Between a robot's insulating tool disc and the bracket of its welding torch we need an adapter. Datum is the centre of the disc's lower face, on the tool axis.

The disc offers four M5 threads on a 78 mm circle, at 45° to the bracket's side, and two 4 mm pin holes opposite each other on the same circle, 22.5° further round, anticlockwise from above. The bracket's top is a pad 20 × 38 mm, from 24 to 44 mm behind the axis, and must sit 10 mm below datum. It has two M5 threads 33 mm behind the axis and 14 mm apart, and two 4 mm pins 30 mm apart on the same line.

A torch cable with a 27 mm end passes down the axis. A 4 mm gauge pin must pass 49.5 mm from the axis. In a collision the torch is pushed sideways with about 30 N, 0.41 m below. The torch must return to the same place after removal. 1,200 a year.

The two screw patterns do not match, so the adapter is joined to the bracket first and then to the disc.

It is a turned ring of 6061-T6, 90 mm outside, 34 mm bore and 10 mm thick, anodised. The bore passes the 27 mm cable end. The outside leaves 2.5 mm to the gauge pin and still 3 mm of metal outside the M5 holes.

The bracket's two M5 heads end up shut in under the insulating disc, so they are sunk 5.5 mm, with 4.5 mm of plate left beneath. A collision gives 30 × 0.41 = 12.3 N m. Over the 9 mm from the screws to the pad's nearer edge that is about 0.7 kN a screw, well within an M5.

Pins fix the position, so the screws only clamp: two blind 4 mm seats toward the disc, and two 4 mm holes right through for the bracket's pins. Seats opposite each other, like the disc's holes, would let the plate go on half a turn round, with the torch on the wrong side. So the seat on the bracket's side lies 5° further along the circle, anticlockwise from above and away from the nearest M5 hole. The disc's designer is asked to move the hole on that side by the same 5°; the plate doesn't fit a disc without it. The wrong way round, the pins can then enter only with the plate 3.4 mm off the axis, where all four screws miss their threads. All holes are drilled from the upper face in one setting.

The model, in build123d:

```python
"""Mount plate. The origin is on the tool axis, 113 mm above the datum, so the upper face lies at z = -113. The bracket is on the -x side."""

import math
from dataclasses import dataclass, replace
from functools import cache
from build123d import *

PITCH = {3: 0.5, 4: 0.7, 5: 0.8, 6: 1, 8: 1.25, 10: 1.5, 12: 1.75, 16: 2}
CLEARANCE = {3: 3.4, 4: 4.5, 5: 5.5, 6: 6.6, 8: 9, 10: 11, 12: 14, 16: 18}
CAP_HEAD = {3: (5.5, 2.5), 4: (7, 3), 5: (8.5, 4), 6: (10, 5), 8: (13, 6), 10: (16, 8), 12: (18, 10), 16: (24, 14)}  # ISO 4762: head, key
LEAD_IN = 0.5


def top(z, x=0, y=0):
    return Plane((x, y, z), (1, 0, 0), (0, 0, 1))


def under(z, x=0, y=0):
    return Plane((x, y, z), (1, 0, 0), (0, 0, -1))


def polar(r, angle):
    return r * math.cos(math.radians(angle)), r * math.sin(math.radians(angle))


def ring(pcd, count, start=0):
    return [polar(pcd / 2, start + 360 * k / count) for k in range(count)]


def flipped(points):
    """The same points, seen from the other side of their face."""
    return [(p[0], -p[1], *p[2:]) for p in points]


def placed(link, face, points, piece):
    return [link * face.location * Pos(*p) * piece for p in points]


FLIP = Rot(180, 0, 0)


@dataclass
class Pocket:
    """All above floor, to height, within a diameter or an outline. seat: a bore that locates, with a lead-in this far above the floor."""
    floor: Plane
    shape: object
    height: float
    points: tuple = ((0, 0),)
    seat: float = 0

    def cutter(self):
        if isinstance(self.shape, list):
            return Solid.extrude(outline(self.shape), (0, 0, self.height))
        r = self.shape / 2
        mouth = [(r, self.seat - LEAD_IN), (r + LEAD_IN, self.seat), (0, self.seat)] if self.seat else [(r, self.height), (0, self.height)]
        return spun([(0, 0), (r, 0), *mouth])


@dataclass
class Drilling:
    """Holes from the face down: d to depth, then the drill's point. thread: the tapped length of a thread d. mouth: the diameter of a countersink."""
    face: Plane
    points: list
    d: float
    depth: float
    thread: float = 0
    fine: float = 0
    reamed: bool = False
    mouth: float = 0
    point: float = 140

    @property
    def pitch(self):
        return self.fine or PITCH[self.d]

    @property
    def drill(self):
        return round(self.d - self.pitch + 0.01, 1) if self.thread else self.d

    def cutter(self):
        r, core = self.d / 2, self.drill / 2
        step = [(r, -self.thread), (core, -self.thread)] if self.thread else []
        lead = [(self.mouth / 2, 0), (r, r - self.mouth / 2)] if self.mouth else [(r, 0)]
        return spun([(0, 0), *lead, *step, (core, -self.depth), (0, -self.depth - core * math.tan(math.radians(90 - self.point / 2)))])


def tapped(face, points, m, length, fine=0):
    return Drilling(face, points, m, length + 2 * (fine or PITCH[m]), length, fine)


@dataclass
class Screws:
    """Cap screws m x length that clamp a thickness grip onto face. washer: diameter and thickness of a captive one."""
    face: Plane
    points: list
    m: int
    length: float
    grip: float
    washer: tuple = (0, 0)

    @property
    def reach(self):
        return self.length - self.washer[1] - self.grip + 2 * PITCH[self.m]

    def threads(self, face=None):
        return tapped(face or self.face, self.points, self.m, self.reach)

    def holes(self, face=None):
        return Drilling((face or self.face).offset(self.grip), self.points, CLEARANCE[self.m], self.grip + 0.5)

    @property
    def clearance(self):
        return self.points, CLEARANCE[self.m]

    @property
    def seat(self):
        """Under the head of a single screw, looking down its shank."""
        return self.face.offset(self.grip).location * FLIP

    def counterbores(self, height, face=None):
        return Pocket((face or self.face).offset(self.grip), max(CAP_HEAD[self.m][0], self.washer[0]) + 1, height, self.points)

    def placed(self, link):
        return placed(link, self.face.offset(self.grip), self.points, make_cap_screw(self.m, self.length, self.washer))


@dataclass
class Dowels:
    """Pins d x length that are pressed half way into face, and clock the piece that is put on it. Blind holes are only just deep enough, so that a pin cannot wander."""
    face: Plane
    points: list
    d: int = 4
    length: int = 8

    def seats(self, face=None):
        return Drilling(face or self.face, self.points, self.d, self.length / 2 + 0.6, reamed=True)

    def holes(self, face=None):
        face = face or self.face
        return replace(self.seats(Plane(face.origin, face.x_dir, -face.z_dir)), points=flipped(self.points))

    def through(self, face, thickness):
        return replace(self.seats(face), depth=thickness + 1)

    def placed(self, link):
        return placed(link, self.face.offset(-self.length / 2), self.points, make_ring(0, self.d, self.length))

    @property
    def turned_over(self):
        """The same pins, pressed into the piece that is put on."""
        return replace(self, face=Plane(self.face.origin, self.face.x_dir, -self.face.z_dir), points=flipped(self.points))

    @property
    def first(self):
        return replace(self, points=self.points[:1])

    @property
    def last_place(self):
        """Its x points away from the face's origin."""
        x, y = self.points[-1]
        return self.face.location * Pos(x, y) * Rot(0, 0, math.degrees(math.atan2(y, x)))


def machine(*features):
    """Takes pockets and holes out of the part that is being built."""
    cutters = [cutter for f in features for cutter in placed(Pos(), f.floor if isinstance(f, Pocket) else f.face, f.points, f.cutter())]
    if cutters:
        add(cutters, mode=Mode.SUBTRACT)


def outline(corners):
    """A face through corners (x, y) or (x, y, radius)."""
    points, turns = [Vector(*c[:2]) for c in corners], []
    for k, (p, corner) in enumerate(zip(points, corners)):
        r = corner[2] if len(corner) > 2 else 0
        a, b = (points[k - 1] - p).normalized(), (points[(k + 1) % len(points)] - p).normalized()
        half = math.radians(a.get_angle(b)) / 2
        turns.append((p + a * (r / math.tan(half)), p + (a + b).normalized() * (r / math.sin(half) - r), p + b * (r / math.tan(half))) if r else (p,))
    edges = []
    for before, turn in zip(turns[-1:] + turns, turns):
        if (turn[0] - before[-1]).length > 1e-6:
            edges.append(Edge.make_line(before[-1], turn[0]))
        if len(turn) > 1:
            edges.append(Edge.make_three_point_arc(*turn))
    face = Face(Wire(edges))
    return face if face.normal_at().Z > 0 else outline(corners[::-1])


def spun(profile, face=Plane.XY):
    """A body of revolution about the face's normal, from corners (radius, height) or (radius, height, fillet)."""
    return face * Solid.revolve(Plane.XZ * outline(profile), 360, Axis.Z)


def edged(profile, size=LEAD_IN):
    """The profile with a chamfer on every square outside corner."""
    turn = math.copysign(1, sum(a[0] * b[1] - b[0] * a[1] for a, b in zip(profile, profile[1:] + profile[:1])))
    corners = []
    for before, corner, after in zip(profile[-1:] + profile, profile, profile[1:] + profile[:1]):
        p = Vector(*corner[:2])
        a, b = Vector(*before[:2]) - p, Vector(*after[:2]) - p
        square = len(corner) == 2 and p.X > 0 and abs(a.dot(b)) < 1e-6 and turn * b.cross(a).Z > 0 and min(a.length, b.length) > 2 * size
        corners += [tuple(p + way.normalized() * size)[:2] for way in (a, b)] if square else [corner]
    return corners


def turn(profile, size=LEAD_IN):
    """Revolves a profile (radius, height), its edges chamfered, into the part that is being built."""
    revolve(Plane.XZ * outline(edged(profile, size)), Axis.Z)


def tube(bore, d, z0, z1):
    return [(bore / 2, z0), (d / 2, z0), (d / 2, z1), (bore / 2, z1)]


def hexagon(across_flats):
    return ring(across_flats / math.cos(math.radians(30)), 6)


@cache
def make_cap_screw(m, length, washer):
    (head, key), (d, t) = CAP_HEAD[m], washer
    collar = [(d / 2, 0), (d / 2, t)] if t else []
    with BuildPart() as screw:
        turn([(0, t - length), (m / 2, t - length), (m / 2, 0), *collar, (head / 2, t), (head / 2, t + m), (0, t + m)], 0.3 if t else min(m / 10, 0.6))
        machine(Pocket(top(t + 0.45 * m), hexagon(key), m))
    return screw.part


@cache
def make_ring(bore, d, length):
    """Washers, spacers, shims and pins."""
    with BuildPart() as part:
        turn(tube(bore, d, 0, length), min(0.2, (d - bore) / 8))
    return part.part


INSULATOR_Z = -113
MOUNT_THICKNESS = 10
MOUNT_SCREWS = Screws(under(INSULATOR_Z), ring(78, 4, 45), 5, 20, MOUNT_THICKNESS)
MOUNT_DOWELS = Dowels(top(INSULATOR_Z), [polar(39, a) for a in (67.5, 252.5)])  # 5 degrees off opposite, so the plate fits the disc only one way round
MOUNT_Z = INSULATOR_Z - MOUNT_THICKNESS
MOUNT_PLATE = tube(34, 90, MOUNT_Z, INSULATOR_Z)
BRACKET_HOLES_X = -33
TORCH_BRACKET_SCREWS, BRACKET_DOWELS = Screws(top(MOUNT_Z), [(BRACKET_HOLES_X, y) for y in (-7, 7)], 5, 16, 4.5), Dowels(top(MOUNT_Z, BRACKET_HOLES_X), [(0, -15), (0, 15)])
MOUNT_PLATE_CUTS = {"counterbores": TORCH_BRACKET_SCREWS.counterbores(6), "bracket holes": TORCH_BRACKET_SCREWS.holes(),
                    "screw holes": Drilling(top(INSULATOR_Z), MOUNT_SCREWS.points, CLEARANCE[5], MOUNT_THICKNESS + 1),
                    "dowel seats": MOUNT_DOWELS.seats(), "bracket dowel holes": BRACKET_DOWELS.through(top(INSULATOR_Z, BRACKET_HOLES_X), MOUNT_THICKNESS)}

with BuildPart() as mount:
    turn(MOUNT_PLATE)
    machine(*MOUNT_PLATE_CUTS.values())

result = mount.part
```
